- Floor of a 20 kg indoor parcel robot; carries every other unit. 150 a year.
- Datum: midway between the drive wheels, x rearward, y across. Underside 86 mm above the floor.
- Wheels: 100 mm across, y 203 to 233 each side, axle at z 50, rising 5 mm.
- Casters: M5 on 40 mm squares at x ±168. Each pushes up with 110 N, as far out as x 190.
- Upper frame: M6 at x ±75 and ±130, y ±205.
- Drive arm pivots: M6 at x −134 and −116, y ±181.5.
- Shell: M5 at x ±196, y ±199; its vertical corner faces pass 17 mm outside these.
- Tilt drive: M5 at x 46.5 and 70.5, y −7.8 and 80.2. Its crank dips in at x −12 to 22, y 17 to 55.
- Springs, 16 mm across, pass at x 0, y ±165.
- Light units: M4, M5 and lead holes where they need them.

One flat plate takes every M5 and M6 hole in a single laser cut, so the units line up without adjustment. It is 5 mm aluminium 5052, 440 x 472 mm. The M4 holes are drilled and tapped straight into it, seven pitches deep, in a jig; larger screws use pressed-in nuts or plain holes. It is powder coated with the seats masked.

The weakest section is across the middle. Wheel notches, two windows and the spring holes leave 244 mm there. A caster's 110 N at 190 mm gives 20,900 N mm, and 20,900 / (244 x 25 / 6) = 21 MPa, which is low for this alloy.

The wheel notches are 94 mm long and start at y 199, 4 mm inside the wheel. A raised wheel is 78 mm long at the plate's height, so 8 mm stays free at each end. The crank's window is 40 x 60 mm. The 22 mm spring holes let the springs drop in from above.

CAD program (build123d, mm):

```python
"""Base plate, drawn with its underside at z = 0. BASE_Z, BASE_TOP, TRAY_Z and the places worked out from them count from the ground, 86 mm lower."""

from math import asin, cos, degrees, radians, sin, sqrt
from build123d import *

sind = lambda a: sin(radians(a))
cosd = lambda a: cos(radians(a))
X = Vector(1, 0, 0)
Z = Vector(0, 0, 1)
BOTH = (-1, 1)
CLEAR = {3: 3.2, 4: 4.5, 5: 5.5, 6: 6.6}
CLINCH = {4: (5.4, 7.9, 2), 5: (6.4, 8.7, 2), 6: (8.7, 11, 4)}  # self-clinching nuts: shank, body, height
SHELL_T = 2
TOP_X = 206
TOP_Y = 217
FACET_TURN = 38
FACET = Plane((TOP_X, TOP_Y, 0), x_dir=(-sind(FACET_TURN), cosd(FACET_TURN), 0), z_dir=(cosd(FACET_TURN), sind(FACET_TURN), 0))
TAB_SCREW = 17
TAB_ALONG = -8
TRAY_Z, REST_LEAN, TRAY_T = 257.5, 1.5, 4  # the tray's floor: height, lean at rest in degrees, thickness
TRAY_AT = Location((0, 0, TRAY_Z), (REST_LEAN, 0, 0))
MOTOR_LEAD = (35, -99)
ENCODER_LEAD = (25, -117)
OUTPUT_SHOULDER = 3.5
HOUSING_Y = 196
HOUSING_L = 70
MOTOR_Y = HOUSING_Y - HOUSING_L
BASE_Z, BASE_T, BASE_X, BASE_Y, BASE_GAP, ARCH_X, ARCH_Y = 86, 5, 220, 236, 8, 47, 199
BASE_TOP = BASE_Z + BASE_T
CRANK_WINDOW, CRANK_WINDOW_X, BATTERY_WINDOW = (40, 60), 5, (200, 50)
FRAME_Y = 192
FRAME_SCREWS = [(a * x, b * (FRAME_Y + 13)) for a in BOTH for b in BOTH for x in (75, 130)]
DRIVE_GROMMET = (25, 30)
SMALL_GROMMET = (16, 20)
CASTER_X = 168
CASTER_SPOTS = [(a * 20, b * 20) for a in BOTH for b in BOTH]
ARM_L = 125
ARM_T = 5
ARM_Y = 197
ARM_PLAY = 0.5
PIVOT_T = 18
PIVOT_SCREW = 9
SPRING_Y = 165
SPRING_HOLE = 22
CUP_SCREW = 16
SPRING_SPOTS = [(0, way * SPRING_Y) for way in BOTH]
BUSH_FLANGE_T = 1
CRADLE_T = 3
HINGE_Y = 175
LEVER = 105
THROW = 38
ROD_L = 140
PARK = 5  # the crank parks so far past its lower dead centre, against a stop, and locks the tray down
CLEVIS_H = 20
BALL_W = 8
CRANK_T = 12
CRANK_PAD = 6
CRANK_SPACER = 5
SENSOR_R = 44
BRACKET_SCREWS = [(x, way * SENSOR_R) for x in (16, 40) for way in BOTH]
CRADLE_AT = TRAY_AT * Pos(0, 0, -TRAY_T)
HINGE, ROD_TOP = ((CRADLE_AT * Pos(0, y, -CRADLE_T - CLEVIS_H)).position for y in (HINGE_Y, HINGE_Y - LEVER))
TILT = 2 * degrees(asin(THROW / LEVER))
PUSH_LEAN = TILT / 2 - REST_LEAN  # the rod lies on this line at both dead centres
PUSH, PARKED = (Vector(0, sind(lean), cosd(lean)) for lean in (PUSH_LEAN, PUSH_LEAN - PARK))
CRANK_AXIS = ROD_TOP - PUSH * (sqrt(ROD_L ** 2 - (THROW * sind(PARK)) ** 2) - THROW * cosd(PARK))
CRANK_X = BALL_W / 2 + CRANK_PAD + CRANK_T
TILT_MOTOR = CRANK_AXIS + X * (CRANK_X + CRANK_SPACER + OUTPUT_SHOULDER)
BATTERY_Y = -93
STRAP_X = 80
STRAP_SCREW = 49.5
STRAP_SCREWS = [(a * STRAP_X, b * STRAP_SCREW) for a in BOTH for b in BOTH]
CARRIER_SCREWS = [(-175, -42), (-190, 68), (5, 106), (120, 90)]
DRIVERS = [(x, 129) for x in (-176, -118, -60)]
DRIVER_PLUGS = {"motor": (-14, -24, "MR30"), "encoder": (14, -24, "XH8"), "CAN in": (-12, 0, "XH4"), "CAN out": (12, 0, "XH4"), "supply": (0, 24, "XT30")}
GUIDE_X = -95
GUIDE_SCREW = 40
GUIDE_LEAD = 66
READER_X = 75
READER_SCREW = 20
READER_LEAD = (20, -22)
RANGER_SCREW = 20
RANGERS = [(-200, way * 140) for way in BOTH]
HANGERS = [(GUIDE_X, way * GUIDE_SCREW) for way in BOTH] + [(READER_X + way * READER_SCREW, 0) for way in BOTH] + [(x, y + way * RANGER_SCREW) for x, y in RANGERS for way in BOTH]
BLOCK_X = 217
BLOCK_SCREWS = [(-9, way * 34) for way in BOTH]
RISER_X, CHARGE_XY, BATTERY_RUN_X = -62, (204, 80), 180
LOOPS = {(BATTERY_RUN_X, -45): 90, (30, DRIVERS[0][1] + DRIVER_PLUGS["supply"][1]): 0, (-12, 91): 0, (-20, -40): 0}  # place: the way the leads run
DRIVE_GROMMETS = [(RISER_X, way * (MOTOR_Y + (MOTOR_LEAD[1] + ENCODER_LEAD[1]) / 2)) for way in BOTH]
SMALL_GROMMETS = [(GUIDE_X, GUIDE_LEAD), (READER_X + READER_LEAD[0], READER_LEAD[1]), CHARGE_XY, RANGERS[0]]


def facing(point, z_dir=Z, x_dir=None):
    return Plane(point, x_dir=x_dir, z_dir=z_dir).location


def moved(spots, dx, dy):
    return [(x + dx, y + dy) for x, y in spots]


TABS = [facing((a * p.X, b * p.Y, BASE_TOP), Z, (a * cosd(FACET_TURN), b * sind(FACET_TURN), 0)) for p in [FACET.from_local_coords((TAB_ALONG, 0, -SHELL_T))] for a in BOTH for b in BOTH]
SHELL_SCREWS = [tuple((at * Pos(-TAB_SCREW, 0)).position)[:2] for at in TABS]
FRONT_SCREWS, REAR_SCREWS = (moved(CASTER_SPOTS, way * CASTER_X, 0) for way in BOTH)
TILT_SCREWS = moved(BRACKET_SCREWS, TILT_MOTOR.X, TILT_MOTOR.Y)
PIVOT_Y = ARM_Y - ARM_T - BUSH_FLANGE_T - ARM_PLAY  # the outer face of a pivot block
PIVOT_SCREWS = [(b * PIVOT_SCREW - ARM_L, a * (PIVOT_Y - PIVOT_T / 2)) for a in BOTH for b in BOTH]
CUP_SCREWS = [(x + way * CUP_SCREW, y) for x, y in SPRING_SPOTS for way in BOTH]
BASE_TAPS = CUP_SCREWS + moved(STRAP_SCREWS, 0, BATTERY_Y) + CARRIER_SCREWS + HANGERS + list(LOOPS)


def holes(plane, *groups):
    """Round holes on plane; each group is (diameter, spots)."""
    with BuildSketch(plane) as s:
        for d, spots in groups:
            with Locations(spots):
                Circle(d / 2)
    return s.sketch


corner = FACET.offset(-BASE_GAP)
reach = corner.origin.dot(corner.z_dir)
quarter = [(BASE_X, (reach - BASE_X * cosd(FACET_TURN)) / sind(FACET_TURN)), ((reach - BASE_Y * sind(FACET_TURN)) / cosd(FACET_TURN), BASE_Y), (ARCH_X, BASE_Y), (ARCH_X, ARCH_Y)]
half = quarter + [(-x, y) for x, y in quarter[::-1]]
with BuildPart() as p:
    with BuildSketch() as s:
        Polygon(*half, *[(-x, -y) for x, y in half], align=None)
        fillet(s.vertices(), 6)
        with Locations((CRANK_WINDOW_X, CRANK_AXIS.Y)):
            RectangleRounded(*CRANK_WINDOW, 6, mode=Mode.SUBTRACT)
        with Locations((0, BATTERY_Y)):
            RectangleRounded(*BATTERY_WINDOW, 12, mode=Mode.SUBTRACT)
    extrude(amount=BASE_T)
    extrude(holes(Plane.XY, (CLEAR[6], PIVOT_SCREWS), (CLINCH[6][0], FRAME_SCREWS), (CLINCH[5][0], FRONT_SCREWS + REAR_SCREWS + TILT_SCREWS), (CLEAR[5], SHELL_SCREWS + moved(BLOCK_SCREWS, BLOCK_X, 0)),
                  (4, BASE_TAPS), (SPRING_HOLE, SPRING_SPOTS), (DRIVE_GROMMET[1], DRIVE_GROMMETS), (SMALL_GROMMET[1], SMALL_GROMMETS)), BASE_T, mode=Mode.SUBTRACT)

result = p.part
```
